- Black face and top of a cat-faced serving robot's head, with ears that light up.
- Datum: floor under the robot's axis; y rearward, z up.
- Screen: glass 280 × 188 × 1.1 mm, bonded in, leaning back 40° about its centre at (−211, 1164) in side view. The panel behind is 229 × 149 mm, 6 mm above centre.
- On top: a camera with an 89 mm flange and 63 mm body at y = −23; a stop button for a 16 mm hole at y = 62; a switch for a 12 mm hole at y = 146.
- Steel frame below: top face at z = 1226. Screws of 3.5 mm come up through it at (±82, −75) and (±82, 70).
- White band round the lower edge: 320 mm wide, top edge through (−282, 1063), (−200, 1169), (−110, 1240), (180, 1212).
- Ear lenses, 7.4 × 39.4 mm, at (±136, −100).
- A palm hits the stop button with 200 N. Touch sensors must work through the skin.
- 4,000 a year.

Touch sensing rules out metal, and the ears and dished top suit a mould, so this is one ABS skin, 3 mm thick. Its sides lean inward by 4° at the chin and 15° behind the face, which lets it leave the tool upward.

- The glass lies in a recess 1 mm deep. The opening behind it is 231 × 151 mm, smaller than the glass, so its edge is covered all round.
- Camera, button and switch sit on flat dishes sunk in the curved top, because their flanges need level seats.
- Four bosses stand on the frame at z = 1226 and take the screws from below, so none show from above.
- A 33 mm ring under the stop button also stands on the frame. The palm's 200 N on its 176 mm² gives 1.1 MPa, and the skin between the bosses is spared.
- Each ear has a slot with a ledge, on which its lens is bonded flush.
- The lower edge follows the band and sits 1.6 mm inside its outline.

CAD program (CadQuery, mm):

```python
"""Crown. The black face, crown and ears; a ring under the stop button stands on the head frame."""

import math
import cadquery as cq

WALL = 3
GAP, GLUE = 0.3, 0.05
DRAFT = 1
COVE = WALL / 2  # the radius in a corner between two walls
RIB = 1.8
BOSS_D = 7.5
PILOT_D = 2.7
LENS_T, LENS_LEDGE = 1.5, 2  # a lens is bonded on a ledge, in a rebate a GAP larger all round
HEAD_PLAN = [(0, -282), (50, -280), (96, -273), (127, -259), (149, -233), (157, -200), (160, -150), (160, -90), (157, -25), (149, 35), (130, 105), (98, 155), (52, 176), (0, 181)]
BAND_TOP = [(-330, 1000), (-282, 1063), (-240, 1119), (-200, 1169), (-155, 1217), (-110, 1240), (-60, 1247), (20, 1243), (100, 1230), (180, 1212), (260, 1192)]
FACE_FOOT, FACE_TILT, FACE_LENGTH = (-274, 1089), 40, 196
CROWN_LINE = [(-135, 1250), (-118, 1255), (-98, 1257), (-80, 1258), (-55, 1258), (-25, 1257), (20, 1255), (100, 1244), (180, 1225), (260, 1200)]
EAR_LINE = [(-131, 1256), (-114, 1272), (-99, 1285), (-83, 1287), (-58, 1272), (-28, 1256), (20, 1250), (100, 1239), (180, 1220), (260, 1195)]
EAR_ROOT_X, EAR_TIP_X = 86, 142
CROWN_LEAN, CROWN_ROUND = (4, 15), 4  # at the chin and behind the face
CROWN_BOSSES, CROWN_BOSS_Z = [(x, y) for x in (82, -82) for y in (-75, 70)], 1226
GLASS_SIZE = (280, 188)
GLASS_SINK = 1
GLASS_FULLNESS = (3.2, 5)
LCD_SIZE, LCD_SHIFT = (229, 149, 5), 6  # 10.1 inch panel, 217 x 136 active
TOP_CAMERA_Y, TOP_RING_D, STOP_Y, STOP_DISH_D, TAIL_Y = -23, 90, 62, 54, 146
TAIL_RECESS = (78, 128, 26)  # width, front end and its corners
DISH_COVE = 1  # in the corners of the crown's dishes
STOP_RING_D = 33
EAR_LIGHT = (136, -100, 8, 40)  # x, y, width, length


def tan(degrees):
    return math.tan(math.radians(degrees))


def between(table, t):
    """Reads a table of (t, value) rows."""
    for (a, u), (b, v) in zip(table, table[1:]):
        if t <= b:
            break
    return u + (v - u) * (t - a) / (b - a)


def beside(line, by):
    """The points of an open line, moved to its left."""
    ways = [(cq.Vector(*b) - cq.Vector(*a)).normalized() for a, b in zip(line, line[1:])]
    ways = [(a + b).normalized() for a, b in zip(ways[:1] + ways, ways + ways[-1:])]
    return [(p[0] - by * w.y, p[1] + by * w.x) for p, w in zip(line, ways)]


def paces(line):
    """Length along a line of points: sections that share it loft evenly."""
    run = [0.0]
    for a, b in zip(line, line[1:]):
        run.append(run[-1] + math.dist(a, b))
    return run


def rod(start, length, d, draft=0):
    """An upright round boss or hole, d across at its start; with draft it widens as it goes."""
    if draft:
        return cq.Solid.makeCone(d / 2, d / 2 + length * tan(draft), length, cq.Vector(*start))
    return cq.Solid.makeCylinder(d / 2, length, cq.Vector(*start))


def creases(solid, sign, least=5):
    """The edges at which a body's faces meet in a ridge (1) or a valley (-1) of more than so many degrees."""
    found = []
    for edge in solid.Edges():
        faces = list(edge.ancestors(solid, "Face"))
        if len(faces) != 2:
            continue
        p = edge.positionAt(0.5)
        a, b = (face.normalAt(p) for face in faces)
        if a.cross(b).Length > math.sin(math.radians(least)):
            # a step out of one face and into the other stays in the material only at a valley
            valley = solid.isInside(p + (a - b) * 0.02)
            if valley == (sign < 0):
                found.append(edge)
    return found


def head_ring(half, z, insets):
    """A closed plan outline at z, each point moved in by its own amount."""
    loop = half[::-1] + [(-x, y) for x, y in half[1:-1]]
    moves = insets[::-1] + insets[1:-1]
    points = []
    for k, (corner, by) in enumerate(zip(loop, moves)):
        before, p, after = cq.Vector(*loop[k - 1]), cq.Vector(*corner), cq.Vector(*loop[(k + 1) % len(loop)])
        way = ((p - before).normalized() + (after - p).normalized()).normalized()
        points.append(cq.Vector(p.x + by * way.y, p.y - by * way.x, z))
    ring = cq.Edge.makeSpline(points, periodic=True, parameters=paces(loop + loop[:1]))
    return cq.Wire.assembleEdges([ring])


def above(line, lift=0):
    """All that lies over a side line, right across the head."""
    points = beside(line, lift)
    return (
        cq.Workplane("YZ", origin=(-200, 0, 0))
        .spline(points, parameters=paces(line))
        .lineTo(points[-1][0], 1400)
        .lineTo(-400, 1400)
        .lineTo(-400, points[0][1])
        .close()
        .extrude(400)
    )


def face_plane(depth=0):
    """In the middle of the face, looking out."""
    up = cq.Vector(0, math.sin(math.radians(FACE_TILT)), math.cos(math.radians(FACE_TILT)))
    out = cq.Vector(0, -up.z, up.y)
    return cq.Plane(cq.Vector(0, *FACE_FOOT) + up * (FACE_LENGTH / 2) - out * depth, cq.Vector(1, 0, 0), out)


def crown_body(depth=0):
    """Face, crown and ears: side lines lofted across, inside the head's plan."""
    low, high = (face_plane(depth).toWorldCoords((0, v, 0)) for v in (-FACE_LENGTH, FACE_LENGTH / 2))
    top = face_plane().toWorldCoords((0, FACE_LENGTH / 2, 0))
    up = face_plane().yDir
    sections = []
    for x in range(-180, 181, 15):
        over = (abs(x) - EAR_ROOT_X) / (EAR_TIP_X - EAR_ROOT_X)
        ear = (over + math.hypot(over, 0.1)) / 2
        line = [(a[0] + (b[0] - a[0]) * ear, a[1] + (b[1] - a[1]) * ear) for a, b in zip(CROWN_LINE, EAR_LINE)]
        points = [(high.y, high.z)] + beside([(top.y, top.z)] + line, -depth)[1:]
        end = (cq.Vector(*points[-1]) - cq.Vector(*points[-2])).normalized()
        sections.append(
            cq.Workplane("YZ", origin=(x, 0, 0))
            .spline(points, tangents=[cq.Vector(up.y, up.z), end], parameters=paces([(top.y, top.z)] + CROWN_LINE), scale=False)
            .lineTo(points[-1][0], 990)
            .lineTo(low.y, 990)
            .lineTo(low.y, low.z)
            .close()
            .val()
        )
    leans = [tan(between([(-282, CROWN_LEAN[0]), (-230, CROWN_LEAN[0] + 2), (-120, CROWN_LEAN[1]), (200, CROWN_LEAN[1])], y)) for _, y in HEAD_PLAN]
    walls = [head_ring(HEAD_PLAN, z, [1.6 + depth + (z - between(BAND_TOP, y)) * lean for (_, y), lean in zip(HEAD_PLAN, leans)]) for z in (1040, 1330)]
    body = cq.Workplane(obj=cq.Solid.makeLoft(sections)).intersect(cq.Solid.makeLoft(walls, True))
    if depth in (0, WALL):
        wall = max(body.faces().vals(), key=lambda f: len(f.Edges()))
        rim = [e for e in wall.Edges() if e.BoundingBox().zmin > 1045 and e.BoundingBox().xlen > 1]
        body = body.newObject(rim).fillet(COVE if depth else CROWN_ROUND)

    *rounds, (_, _, tail_z) = crown_dishes()
    for y, d, z in rounds:
        body = body.cut(rod((0, y, z - depth), 30, d + 2 * depth, 8))
    body = body.cut(tail_recess(tail_z - depth, depth))
    if depth in (0, WALL):  # the top camera fills its seat right into the corner
        corners = [
            e
            for e in creases(body.solids().val(), 1 if depth else -1, 25)
            if e.positionAt(0.5).z > tail_z - 2 * WALL and (depth or e.positionAt(0.5).y > 0)
        ]
        body = body.newObject(corners).fillet(DISH_COVE)
    return body


def crown_dishes():
    """Flat seats sunk in the crown for the top camera, the stop button and the tail switch."""
    return [(y, d, round(between(CROWN_LINE, y + d / 2)) - sink) for y, d, sink in ((TOP_CAMERA_Y, TOP_RING_D, 2), (STOP_Y, STOP_DISH_D, 1), (TAIL_Y, 32, 3))]


def tail_recess(z, grow=0):
    """The tail switch's seat, open to the back and widening upwards."""
    width, front, r = TAIL_RECESS
    foot, head = (
        cq.Sketch().rect(width + 2 * g, 200 - front + 2 * g).vertices("<Y").fillet(r + g)
        for g in (grow, grow + 30 * tan(8))
    )
    return (
        cq.Workplane("XY", origin=(0, (front + 200) / 2, z))
        .placeSketch(foot, head.moved(cq.Location(cq.Vector(0, 0, 30))))
        .loft(ruled=True)
    )


def glass_outline(plane, grow=0):
    """Fuller at the brow than at the chin."""
    points = []
    for k in range(32):
        c, s = math.cos(k * math.pi / 16), math.sin(k * math.pi / 16)
        power = 2 / GLASS_FULLNESS[s > 0]
        points.append((math.copysign(abs(round(c, 9)) ** power, c) * (GLASS_SIZE[0] / 2 + grow), math.copysign(abs(round(s, 9)) ** power, s) * (GLASS_SIZE[1] / 2 + grow)))
    return cq.Workplane(plane).spline(points, periodic=True, makeWire=True).val()


def lcd_opening():
    """The panel's way through the face, cut square to it and covered by the glass all round."""
    plane = face_plane(GLASS_SINK)
    return (
        cq.Workplane(plane)
        .center(0, LCD_SHIFT)
        .rect(LCD_SIZE[0] + 2, LCD_SIZE[1] + 2)
        .extrude(-WALL)
        .edges(cq.selectors.ParallelDirSelector(plane.zDir))
        .fillet(1)
    )


def ear_opening(side, grow=0):
    x, y, w, length = EAR_LIGHT
    return (
        cq.Workplane("XY", origin=(side * x, y, 1252))
        .box(w + 2 * grow, length + 2 * grow, 50, centered=(True, True, False))
        .edges("|Z")
        .fillet(w / 2 + grow - 0.5)
    )


part = crown_body().cut(crown_body(WALL)).intersect(above(BAND_TOP, 0.1))

for x, y in CROWN_BOSSES:
    part = part.union(rod((x, y, CROWN_BOSS_Z), between(CROWN_LINE, y) - 0.8 - CROWN_BOSS_Z, BOSS_D, DRAFT))
for x, y in CROWN_BOSSES:
    part = part.cut(rod((x, y, CROWN_BOSS_Z), between(CROWN_LINE, y) - 3.5 - CROWN_BOSS_Z, PILOT_D))

glass = cq.Solid.makeLoft([glass_outline(face_plane(GLASS_SINK), GAP), glass_outline(face_plane(-0.5), GAP + 2.4)], True)
part = part.cut(glass).cut(lcd_opening())

lens_bed = crown_body(LENS_T + GLUE)
for side in (1, -1):
    part = part.cut(ear_opening(side, -LENS_LEDGE)).cut(ear_opening(side).cut(lens_bed))

ring = crown_dishes()[1][2] - WALL - CROWN_BOSS_Z
stop_ring = cq.Workplane(obj=rod((0, STOP_Y, CROWN_BOSS_Z), ring + 1, STOP_RING_D, 0.6)).cut(
    rod((0, STOP_Y, CROWN_BOSS_Z), ring + 1, STOP_RING_D - 2 * RIB, -0.6)
)
part = part.union(stop_ring)

for (y, _, z), d in zip(crown_dishes(), (64, 16.2, 12.2)):
    part = part.cut(rod((0, y, z - 6), 10, d))

result = part
```
